A gait trainer's floor (ten a year, indoors) carries the electrics on 30 mm rails centred at y = 15, 300, 420, 600 and 785 mm from the front, between side rails at x = ±300 from the middle. M6 screws hold it at x ±270, y 15, 600 and 785; two stands clamp through it with M6 at x −135 and 205, y 300 and 420; a 1.2 kg supply takes M4 from below at x −243 and −93, y 683 and 733; M3 posts stand at x −281 and −181, y 80, 153, 237 and 310, and M4 screws at (−275, 440), (−171, 440) and (−285, 640). A lever 63.5 wide, centred on x = 35, swings through between y 319 and 401, cables rise at (−200, 480) through a grommet for a 25 mm hole, and an upright with brackets fills x −218 to −118 up to y = 30.

The rails carry the heavy loads: the stands' screws only squeeze the plate onto them. So this is a 5 mm sheet of 5052-H32, laser cut to 598 × 800 mm, 1 mm short of each side rail. Five millimetres gives the M4 threads seven turns, so the small screws need no nuts underneath.

The lever's window is 74 × 96 mm, which leaves 5 mm at its flanks and about 7 at the ends of its swing. The front notch clears the upright and its brackets by 3 mm.

Three large windows lie wholly between the rails, where nothing is mounted. They take out 157,000 mm², or 2.1 kg. The strip between the two rear ones stays whole over the rail at y = 600.

The small and tapped holes are drilled after cutting, and the edges are broken for the hands that wire the machine.

The part in CadQuery (millimetres):

```python
"""Floor plate."""

import cadquery as cq

SIDES = (-1, 1)
CLEARANCE = {3: 3.4, 4: 4.5, 5: 5.5, 6: 6.6, 8: 9}
PROFILE = 30
HALF = PROFILE / 2
BRACKET = 35
CAGE_W = 660
CAGE_D = 800
INNER_X = CAGE_W / 2 - PROFILE
UPRIGHT_X = -168
PLATFORM_X = 35
FLOOR_T = 5
PITCH_Y = 360
STAND_X = 170
STAND_PITCH = 120
BEARER_YS = (PITCH_Y - STAND_PITCH / 2, PITCH_Y + STAND_PITCH / 2, 600)
FLOOR_SCREWS = [(side * 270, y) for y in (HALF, BEARER_YS[2], CAGE_D - HALF) for side in SIDES]
LEVER_WINDOW = (74, 96)
FLOOR_WINDOWS = [((65, 160), (410, 220)), ((65, 495), (410, 90)), ((95, 690), (250, 120))]  # middle and size
SUPPLY_AT = (-168, 708)
SUPPLY_HOLES = (150, 50)
EARTH_AT = (-285, 640)
FLOOR_GROMMET_AT = (-200, 480)
BOX_AT = (-231, 195)
SADDLE_AT = (-223, 440)
SADDLE_HOLES = 104
GROMMET_HOLE = 25
BOARD_HOLES = [(x, y) for x in (-50, 50) for y in (-115, -42, 42, 115)]


def grid(dx, dy):
    return [(i * dx / 2, j * dy / 2) for i in SIDES for j in SIDES]


def rounded_plate(middle, size, radius):
    return cq.Workplane("XY").center(*middle).rect(*size).extrude(FLOOR_T).edges("|Z").fillet(radius)


STAND_HOLES = [(PLATFORM_X + side * STAND_X, y) for side in SIDES for y in BEARER_YS[:2]]
SUPPLY_SCREWS = [(SUPPLY_AT[0] + x, SUPPLY_AT[1] + y) for x, y in grid(*SUPPLY_HOLES)]
SADDLE_SCREWS = [(SADDLE_AT[0] + side * SADDLE_HOLES / 2, SADDLE_AT[1]) for side in SIDES]
BOX_SCREWS = [(BOX_AT[0] + x, BOX_AT[1] + y) for x, y in BOARD_HOLES]

plate = rounded_plate((0, CAGE_D / 2), (2 * INNER_X - 2, CAGE_D), 3)
# clears the front upright and its brackets
plate = plate.cut(rounded_plate((UPRIGHT_X, 0), (PROFILE + 2 * BRACKET + 6, 2 * PROFILE + 6), 3))
plate = plate.cut(rounded_plate((PLATFORM_X, PITCH_Y), LEVER_WINDOW, 5))
for middle, size in FLOOR_WINDOWS:
    plate = plate.cut(rounded_plate(middle, size, 15))

plate = (
    plate.faces(">Z")
    .workplane(origin=(0, 0, 0))
    .pushPoints(FLOOR_SCREWS + STAND_HOLES)
    .hole(CLEARANCE[6])
    .pushPoints(SUPPLY_SCREWS)
    .hole(CLEARANCE[4])
    .pushPoints(BOX_SCREWS)
    .hole(3)
    .pushPoints([EARTH_AT] + SADDLE_SCREWS)
    .hole(4)
    .pushPoints([FLOOR_GROMMET_AT])
    .hole(GROMMET_HOLE)
)

result = plate
```
